This part closes the lower end of a burette's glass cylinder, leads the reagent to the valve and turns the valve's upper disc with the cylinder; 2,000 are needed a year. With the glass's lower end as datum, the glass is 22 mm outside and 18.3 mm inside and seals on a 15.5 x 1.5 mm O-ring; the piston in it turns back 5 mm above the datum and can reach 4 mm at its stop; the ceramic disc below is 19 mm across with a flat 8.5 mm from the axis, its top 4 mm down and its running face 7.8 mm down, with a central 2 mm hole. A tube of 46.6 mm outside and 42.8 mm inside stands on the rim at the datum, presses with 75 N and turns the part by two opposite lugs, 6 and 9 mm wide and 3 mm deep, in a guide of 46.9 mm; seen from above, the disc's flat lies 90° clockwise from the 6 mm lug; the valve takes 0.2 N·m, the piston can add 250 N, and everything is wetted by iodine in methanol.

Iodine in methanol attacks many plastics and metals, but not PTFE. The part is nearly all round, so it is turned from rod, with a short milling step for the pocket and notches.

PTFE creeps, so pressures must stay low. The full 325 N on the disc's 280 mm² is 1.2 MPa.

A spigot of 18.25 mm stands 4 mm up into the glass. Its groove is 15.9 mm across, which squeezes the O-ring from 1.5 to 1.2 mm. A 2 mm channel runs down the axis to the disc.

The disc's pocket is 3 mm deep and 0.1 mm tight, so the disc can't drop out during assembly, and 0.8 mm of it stands out to run. The pocket's flat turns it, and there the pressure is highest: without help from friction, 0.2 N·m take 200 / (3 x (9.5² - 8.5²) / 2) = 7.4 MPa on one half of the flat. That is close to where PTFE yields, but it lasts only while the valve turns. The flat will bed in somewhat, and a dent of 0.1 mm lets the disc lag by about 1.6°, so the lag is still to be measured over many turns.

The flange is 46.6 mm across and 3.5 mm thick at the rim, and its underside slopes down to the pocket, thickest where the load gathers. Notches of 6.2 and 9.2 mm take the unequal lugs, so it fits one way only.

The part in build123d (millimetres):

```python
"""Cylinder base. z points up, and the datum, the glass's lower end, is at z = 42."""

import math
from build123d import *

SUB = Mode.SUBTRACT
CHANNEL = 2
TUBE_LUGS = {90: 6, 270: 9}  # angle: width; unequal, so that the valve goes together one way only
VALVE_D = 19
VALVE_TOP = 38
VALVE_FLAT, FLAT_R, VALVE_PRESS = 8.5, 2.5, 0.1  # the flat that turns the valve disc
BORE = 18.3
SQUEEZED = 1.2
RING_GROOVE = 2
BASE_D = 46.6
BASE_TOP = 42
SPIGOT_TOP = 46
BASE_SPIGOT, BASE_GROOVE, BASE_SEAL_Z = BORE - 0.05, BORE - 2 * SQUEEZED, 42.8
BASE_OUT = [(25, 35), (44, 38.5), (BASE_D, 38.5), (BASE_D, BASE_TOP), (BASE_SPIGOT, BASE_TOP), (BASE_SPIGOT, SPIGOT_TOP - 0.5), (BORE - 0.8, SPIGOT_TOP)]


def tan(degrees):
    return math.tan(math.radians(degrees))


def polar(radius, degrees):
    return radius * math.cos(math.radians(degrees)), radius * math.sin(math.radians(degrees))


def turn(outside, inside=None, mode=Mode.ADD):
    """A body of revolution about z from its (diameter, z) corners, outside and inside, each listed upward."""
    inside = inside or [(0, outside[0][1]), (0, outside[-1][1])]
    if inside[0][0] == 0 and inside[0][1] != outside[0][1]:
        inside = [(0, outside[0][1]), *inside]
    corners = list(dict.fromkeys((d / 2, z) for d, z in [*outside, *inside[::-1]]))
    with BuildPart(mode=Mode.PRIVATE) as ring:
        with BuildSketch(Plane.XZ):
            Polygon(*corners, align=None)
        revolve(axis=Axis.Z)
    add(ring.part, mode=mode)


def post(d, root, tip, draft=0, at=(0, 0), mode=Mode.ADD):
    """A round boss or hole that is d across at the height root and narrows toward tip."""
    ends = sorted([(d, root), (d - 2 * abs(tip - root) * tan(draft), tip)], key=lambda end: end[1])
    with Locations(at):
        turn(ends, mode=mode)


def slab(wide, long, root, tip, radius=0, draft=0, at=(0, 0), mode=Mode.ADD):
    """A block or pocket that is wide x long at the height root and narrows toward tip."""
    with BuildPart(mode=Mode.PRIVATE) as block:
        with BuildSketch(Plane.XY.offset(root)) as plan, Locations(at):
            RectangleRounded(wide, long, radius) if radius else Rectangle(wide, long)
        face = plan.sketch.face().moved(Pos(0, 0, root - plan.sketch.face().center().Z))
        extrude(face if tip > root else -face, abs(tip - root), taper=draft)
    add(block.part, mode=mode)


def turned(outside, inside=None):
    with BuildPart() as piece:
        turn(outside, inside)
    return piece.part


def sleeve(outer, inner, low, high):
    return turned([(outer, low), (outer, high)], [(inner, low), (inner, high)])


BASE_NOTCH, NOTCH_R = 19.4, 1.5  # the lugs' notches reach in to this radius


def flatted_disc(less, low, high, mode=Mode.ADD):
    """The valve disc, or that much less across the pocket for it."""
    with BuildSketch(Plane.XY.offset(low), mode=Mode.PRIVATE) as plan:
        Circle((VALVE_D - less) / 2)
        with Locations((VALVE_FLAT - less / 2 + 2, 0)):
            Rectangle(4, VALVE_D, mode=SUB)
        fillet([corner for corner in plan.vertices() if abs(corner.Y) > 1], FLAT_R)
    extrude(plan.sketch, high - low, dir=(0, 0, 1), mode=mode)


low = BASE_OUT[0][1]
with BuildPart() as base:
    turn(BASE_OUT)
    add(sleeve(BORE, BASE_GROOVE, BASE_SEAL_Z, BASE_SEAL_Z + RING_GROOVE), mode=SUB)
    post(CHANNEL, low, SPIGOT_TOP, mode=SUB)
    flatted_disc(VALVE_PRESS, low, VALVE_TOP, SUB)
    for angle, wide in TUBE_LUGS.items():
        slab(wide + 0.2, 10, low, BASE_TOP, NOTCH_R, at=polar(BASE_NOTCH + 5, angle), mode=SUB)

result = base.part
```
